In each pole of a 200 A main breaker, current goes from the cable lug to a flexible copper braid. The piece between them must also heat the overload bimetal, with about 13 W at 270 A. There are three per panelboard, 36,000 a year.

X runs inward from the lug's M5 screw, Z up from the moulded seat, in mm. The lug's foot, 17 along X and 20 wide, stands at Z 4. Screws of 4.2 mm go down into the base at X 13 and 28.5.

The bimetal's foot, 11.5 wide, is brazed on at Z 4 round the second screw. Its upright part has its rear face at X 36.2 and needs 1 mm of air behind it. Magnet plates pass under the conductor and up both sides from X 17.8 to 23.8, 18.4 apart. The braid is brazed to a face at X 41.2, from Z 14.5 to 24.5.

Here the conductor is meant to get warm. Nickel silver has 0.29 ohm mm²/m, about 17 times as much as copper. Roughly 43 mm of path with a mean section of 69 mm² gives 0.18 milliohm, and 270² x 0.00018 = 13 W. Copper of the same shape would give less than 1 W.

The strip is 4 mm thick. Its foot is 18 mm wide, which leaves 0.2 mm to the magnet plates on each side and carries 200 A / 72 mm² = 2.8 A/mm², and 3.6 beside a fixing hole. Behind the bimetal it turns up, 1 mm away from it, and so warms the bimetal along its lower half as well as through its foot. Its upper part, where the braid sits, is 12 mm wide.

The shape is stamped and bent in a progressive die, and the two 4.3 mm fixing holes are drilled. Silver plating serves the lug's bolted joint and the brazed ones.

The part in OpenSCAD (millimetres):

```openscad
/* Lug conductor. From the lug through the magnet, under the bimetal's foot and up behind it to the shunt.

It is the heater: 180 micro-ohm of nickel silver give 13 W at 135% of the rating, and hold the bimetal 55 K over the lug.

X counts from the breaker's origin, 89 inward of the lug's screw, which therefore stands at X -89. */

$fn = 96;

CLEAR_M5 = 5.5;
MAIN_ENDS = [-100, 81.5];
MAIN_SPLIT = 36;
MAIN_LUG_X = -89;
CONDUCTOR_TAIL = 8;
CONDUCTOR_Z = 13.5;
CONDUCTOR_W = 18;
CONDUCTOR_T = 4;
BIMETAL_SCREW = [-60.5, 0];
HEATER_SCREW = [-76, 0];
HEATER_W = 12;
HEATER_TOP = 38;
HEATER_HOLE = 4.3;
TRIP_PIVOT = [-60, MAIN_SPLIT];
MAIN_BIMETAL_T = 1.2;
HEATER_GAP = 1;
TRIP_BIMETAL_X = 6;

HEATER_X = TRIP_PIVOT[0] + TRIP_BIMETAL_X + MAIN_BIMETAL_T + HEATER_GAP;

side = CONDUCTOR_W / 2;
neck = 2 * CONDUCTOR_T + 2;
tail = MAIN_LUG_X - CONDUCTOR_TAIL;
top = HEATER_TOP - CONDUCTOR_Z;
corner = 2;  // radius of the outline's corners
eps = 0.01;

function arc(centre, radius, angles) =
    [for (a = angles) centre + radius * [cos(a), sin(a)]];

// The section of the bent bar, in x and z.
module strip() {
    inner = CONDUCTOR_T;
    centre = [HEATER_X - inner, CONDUCTOR_T + inner];
    step = 360 / $fn;
    polygon(concat(
        [[tail, 0]],
        arc(centre, inner + CONDUCTOR_T, [-90 : step : 0]),
        [[HEATER_X + CONDUCTOR_T, top + eps], [HEATER_X, top + eps]],
        arc(centre, inner, [0 : -step : -90]),
        [[tail, CONDUCTOR_T]]
    ));
}

// The outline in y and z: full width below, necked to the heater above.
module flank() {
    offset(r = -corner) offset(delta = corner)
        offset(r = corner) offset(delta = -corner)
            polygon([
                [-side, -neck], [side, -neck],
                [side, neck], [HEATER_W / 2, neck + 3], [HEATER_W / 2, top],
                [-HEATER_W / 2, top], [-HEATER_W / 2, neck + 3], [-side, neck]
            ]);
}

// What rounding takes off one corner of the lug end.
module tail_corner() {
    difference() {
        translate([tail - eps, side - corner])
            square(corner + eps);
        translate([tail + corner, side - corner])
            circle(corner);
    }
}

module conductor() {
    difference() {
        intersection() {
            rotate([90, 0, 0])
                linear_extrude(CONDUCTOR_W + 2 * eps, center = true)
                    strip();
            translate([MAIN_ENDS[0], 0, 0])
                rotate([90, 0, 90])
                    linear_extrude(-MAIN_ENDS[0])
                        flank();
        }
        translate([0, 0, -eps])
            linear_extrude(CONDUCTOR_T + 2 * eps) {
                tail_corner();
                mirror([0, 1]) tail_corner();
                for (screw = [BIMETAL_SCREW, HEATER_SCREW])
                    translate(screw) circle(d = HEATER_HOLE);
                translate([MAIN_LUG_X, 0]) circle(d = CLEAR_M5);
            }
    }
}

conductor();
```
